In a climbing robot, two springs press each wheeled arm against the tube. They push on this cross pin, which swivels in the arm close behind the wheel.

Datum: the pin's axis and middle; x toward the springs, mm.
- Arm plates: inner faces at ±29, with bronze bushes of 8.04 bore and 10 outside that run from ±29.2 to ±34.8. The frame starts at ±35; its rails pass beside the pin's ends, not over them.
- Springs: 12.5 outside, at ±11.5 along the pin, bearing at x −2. Each pushes with up to 160 N.
- Inside each spring a guide rod screws into the pin with an M5 end, 6 long, of which 4.8 is threaded. One of the two can pull with 310 N.
- Tyres: two, each from 20.5 to 26.5 either side of the middle; their treads pass 5.9 from the pin's axis.
- Greased, dusty surroundings. 24 a year.

The tyres shape this pin. Between them there is room for a 16 mm body, which I end at ±19.5, 1 mm short of the rubber. Past the tyres it narrows to 10 mm, which leaves 0.9 mm to the treads. Outside come 8 mm journals for the bushes, with shoulders 0.1 mm inside the arm plates. As drawn, the necks are just as wide as the bushes' holes in the plates, so it is left to chance whether a shoulder stops on the plate, binds in its hole or reaches the bush. The necks must be turned to 9.8 mm: they then enter the holes freely, and the bushes' inner ends keep the pin central, to within 0.3 mm each way. That still leaves 0.7 mm between body and rubber.

The springs sit in two cups of 13 mm, so they can't wander. Their floors lie 2 mm beyond the axis, which leaves exactly 6 mm of body for the rods' M5 ends. A flat at x 2.5 opens the cups and gives the cutter a square face.

303 stainless turns and taps well and runs on bronze without rusting. The pin is turned from each end on centres; the flat and the cups are then milled in one direction, so both springs stay parallel.

The part in FreeCAD (millimetres):

```python
"""Arm trunnion. A cross pin with two cups for the springs, which open toward +x. Its necks clear the tyres."""

import math
import FreeCAD as App
import Part
from FreeCAD import Vector

CENTRE_D = 2.5
PLATE_T = 5
PIVOT_D = 8
BUSH_D = 10
BUSH_FLANGE = 0.8
ARM_IN = 29
ARM_OUT = ARM_IN + PLATE_T
TRUNNION_D = 16
TRUNNION_BODY = 19.5
TRUNNION_FLAT = 2.5
SPRING_Y = 11.5
CUP_D = 13
ARM_CUP = 2
SIDES = (-1, 1)
X = Vector(1, 0, 0)
Z = Vector(0, 0, 1)


def bore(d, depth, mouth):
    return Part.makeCylinder(d / 2, depth, mouth, -X)


def centre_holes(reach):
    """In both ends of a shaft along z."""
    depth = CENTRE_D / 2 / math.tan(math.radians(30))
    return [Part.makeCone(CENTRE_D / 2, 0, depth, Z * (side * reach), Z * -side) for side in SIDES]


def half_section(*points):
    """The (r, z) section of a turned piece; a third number chamfers that corner."""
    corners = []
    for before, p, after in zip(points[-1:] + points[:-1], points, points[1:] + points[:1]):
        here = Vector(p[0], 0, p[1])
        if len(p) == 3:
            for q in (before, after):
                corners.append(here + (Vector(q[0], 0, q[1]) - here).normalize() * p[2])
        else:
            corners.append(here)
    return Part.Face(Part.makePolygon(corners + corners[:1]))


shoulder, reach = ARM_IN - 0.1, ARM_OUT + BUSH_FLANGE
end = [(TRUNNION_D / 2, TRUNNION_BODY), (BUSH_D / 2, TRUNNION_BODY), (BUSH_D / 2, shoulder), (PIVOT_D / 2, shoulder), (PIVOT_D / 2, reach, 0.5), (0, reach)]
pin = half_section(*[(p[0], -p[1], *p[2:]) for p in end[::-1]], *end).revolve(Vector(0, 0, 0), Z, 360)

height = 2 * TRUNNION_BODY + 1
pin = pin.cut(Part.makeBox(TRUNNION_D, TRUNNION_D, height, Vector(TRUNNION_FLAT, -TRUNNION_D / 2, -height / 2)))
for s in SIDES:
    mouth = Vector(TRUNNION_FLAT, 0, s * SPRING_Y)
    pin = pin.cut(bore(CUP_D, TRUNNION_FLAT + ARM_CUP, mouth))
    pin = pin.cut(bore(5, TRUNNION_D, mouth))
for hole in centre_holes(reach):
    pin = pin.cut(hole)

result = pin.removeSplitter()
Part.show(result)
```
